The rotor of a frameless motor and an absolute encoder ring share one carrier on a hollow shaft. Please design that carrier; we build 200 units a year with one in each.

Lengths count rearward from the shaft's shoulder. The seat behind it is 34.98 mm thick, with a key 10 x 8 x 32 whose centre is at 20.5 mm and whose top stands 20.5 mm from the axis. The rotor, a steel ring with magnets, has a 72 mm bore, is 29 mm long and must start at 3 mm. The encoder ring, 64 mm outside and 35 mm inside, starts at 42 mm. Its three M3 screws sit on a 26.5 mm radius, at 60°, 180° and 300° from the key, and reach 5.2 mm beyond it. A nut behind it clamps everything against the shoulder.

After your part is on, a fixed cover slides over its rear end. The cover's 70 mm bore starts at 39 mm.

Peak torque is 12 N m at up to 1,500 rpm. The encoder's zero must survive when the nut is undone, and the part must come off at overhaul.

The rotor brings its own steel ring, so the hub need not carry flux. It is turned from 304, which needs no coating.

A lip, 3 mm long and 76 mm across, stops the rotor at the right place. The rotor is glued on a seat of 71.96 mm. At 12 N m the glue sees 333 N / 6,440 mm² = 0.05 N/mm², so it needs no key of its own.

The shaft's key does drive the hub. It pushes with 12 N m / 17.5 mm = 690 N on about 3 x 22 mm, or 10 N/mm². The keyway runs right through, so it can be broached, and clears the key's top by 0.3 mm. As the encoder ring is screwed to this keyed hub, it keeps its zero when the nut is undone.

Behind the rotor the hub narrows to 62 mm and passes the cover's bore with 4 mm all round. The three M3 threads are 7 mm deep. With the encoder ring off, they take a puller; the zero must then be set again.

The model, in CadQuery:

```python
"""Rotor hub."""

from math import cos, radians, sin
import cadquery as cq

M3 = (3, 0.5)
HOUSING_L = 169
KEY_W = 10
RING_L = 38
STACK_L = 25
ROTOR_BORE = 72
ROTOR_L = 29
STACK_SEAT = 20.5
STACK_Z = HOUSING_L + STACK_SEAT
ROTOR_Z = STACK_Z - (ROTOR_L - STACK_L) / 2
HUB_LIP, HUB_BORE, HUB_END_D, KEYWAY_TOP = 3, 35.02, 62, 20.8
HUB_Z = ROTOR_Z - HUB_LIP
COVER_Z = HOUSING_L + RING_L
WEB_END = 19.5
SCALE_R = 26.5
SCALE_ANGLES = (60, 180, 300)
SCALE_TAP = 7
ENCODER_Z = COVER_Z + WEB_END


def polar(r, angles):
    return [(r * cos(radians(a)), r * sin(radians(a))) for a in angles]


def tap_drill(thread):
    return round(thread[0] - thread[1], 2)


def tap_room(thread):
    """Drilled depth under a blind thread."""
    return min(2.5 * thread[1], 3)


HUB_L = ENCODER_Z - HUB_Z

hub = (
    cq.Workplane("XY")
    .circle((ROTOR_BORE + 4) / 2)
    .extrude(HUB_LIP)
    .faces(">Z")
    .workplane()
    .circle((ROTOR_BORE - 0.04) / 2)
    .extrude(ROTOR_L)
    .faces(">Z")
    .edges()
    .chamfer(0.5)
    .faces(">Z")
    .workplane()
    .circle(HUB_END_D / 2)
    .extrude(HUB_L - HUB_LIP - ROTOR_L)
    .faces(">Z")
    .workplane()
    .hole(HUB_BORE)
    .faces("<Z or >Z")
    .edges()
    .chamfer(0.5)
)

keyway = cq.Workplane("XY").box(KEYWAY_TOP, KEY_W, HUB_L, centered=(False, True, False))
hub = hub.cut(keyway)

# The counterbore is the thread, the hole its tap drill
hub = (
    hub.faces(">Z")
    .workplane(origin=(0, 0, HUB_L))
    .pushPoints(polar(SCALE_R, SCALE_ANGLES))
    .cboreHole(tap_drill(M3), M3[0], SCALE_TAP, depth=SCALE_TAP + tap_room(M3))
)

result = hub
```
